Each of three rocking beams in a leg linkage needs a small upright that takes its motion from slotted levers. Measure from the beam's back face, z = 0, toward the levers. The brass beam is 0.8 mm thick and has a 1.05 mm hole.

Two levers, each 0.6 mm thick, lie at z = 1.2 to 1.8 and z = 2.0 to 2.6. One upright works in both, the others in one each, and all three should be alike. The slots are 1.08 mm wide. The upright leans up to 5.5° across them while it slides. Another part ends at z = 3.0 above it.

If the servo stalls, one upright may have to take 5.3 N from the farther lever. Parts are lightly oiled, in dry dust. Thirty a year.

A leaning pin needs more width than its diameter. In a 0.6 mm lever at 5.5°, a 1.0 mm shank takes 1.0 / cos 5.5° + 0.6 × tan 5.5° = 1.06 mm, which still runs in the 1.08 mm slot. That settles the shank.

It is 2.8 mm long, so it passes the farther lever by 0.2 mm and stops 0.2 mm short of the part above. One length serves all three beams.

At stall, 5.3 N acts 1.5 mm from the beam: 8 N mm, or 81 MPa in the shank. Free-cutting 303 carries that easily and gives a hard, smooth surface against brass.

The 1.8 mm head, 0.3 mm thick, rests on the beam's back face and sets the height without a gauge while the pin is brazed. A 0.1 mm chamfer leads the tip into the slots. The pin is turned in one piece from 1.8 mm bar.

CAD program (build123d, mm):

```python
"""Mast. Stands on the beam, and runs in a seesaw's slot. The head stands on z = 0, the shank points to -z."""

from build123d import *

PIN_HEAD_D, PIN_HEAD_H = 1.8, 0.3
CHAMFER = 0.1
MAST_D, MAST_L = 1, 2.8
ON_FLOOR = (Align.CENTER, Align.CENTER, Align.MIN)

with BuildPart() as pin:
    Cylinder(PIN_HEAD_D / 2, PIN_HEAD_H, align=ON_FLOOR)
    with BuildSketch():
        Circle(MAST_D / 2)
    extrude(amount=-MAST_L)
    chamfer(pin.edges().sort_by(Axis.Z)[0], CHAMFER)

result = pin.part
```
